Two places in a small drone need the same soft filler, to take up tolerance and stop rattling. One pad must serve both.

- Behind the camera: a gap of 1.4 mm between its 8.6 mm square back and an upright wall 8 mm wide. The wall rises 7.6 mm above a deck, and its top 1.6 mm slopes back by 0.7 mm to lead the pad in. The deck is 1.1 mm thick and its edge lies 0.2 mm ahead of the wall's face. The camera's middle is 2.5 mm above the deck. The camera slides down past the top of the wall during assembly.
- Ahead of the battery: a gap of 1.4 mm between the 20 × 10 mm end of a soft pouch cell and a bulkhead that rises 8.4 mm above the floor.
- It sticks to one side by itself.
- The cell weighs 16 g and must not be pressed on a hard point.
- 100,000 pads a year.

The smallest faces are the wall, 8 mm wide but flat for only 7.6 - 1.6 = 6 mm above the deck, and the 8.4 mm bulkhead. A 7 mm square fits the bulkhead and the wall's width with some room for careless placing. In height the wall has none to spare: stuck to the middle of the camera's back, the pad reaches from the foot of the slope to 1 mm below the deck's top. There the deck's edge squeezes it by 0.8 / 2 = 40%, which soft foam takes. A pad stuck 0.8 mm too high, level with the camera's top, meets a gap of at most 1.75 mm at the slope and still touches. So one part number does both jobs.

Foam 2 mm thick goes into the 1.4 mm gap and is squeezed by 0.6 / 2 = 30%. That keeps a light push on the camera and the cell while the gap varies, and spreads it over the pouch's end.

The pads are die-cut from self-adhesive sheet. Their corners have a 1 mm radius, so there is no sharp corner to lift as the camera slides down its wall.

The part in build123d (millimetres):

```python
"""Foam pad."""

from build123d import *

PAD_SIZE = 7
PAD_R = 1
PAD_T = 2
size = PAD_SIZE
thickness = PAD_T

with BuildPart() as pad:
    with BuildSketch():
        RectangleRounded(size, size, PAD_R)
    extrude(amount=thickness)

result = pad.part
```
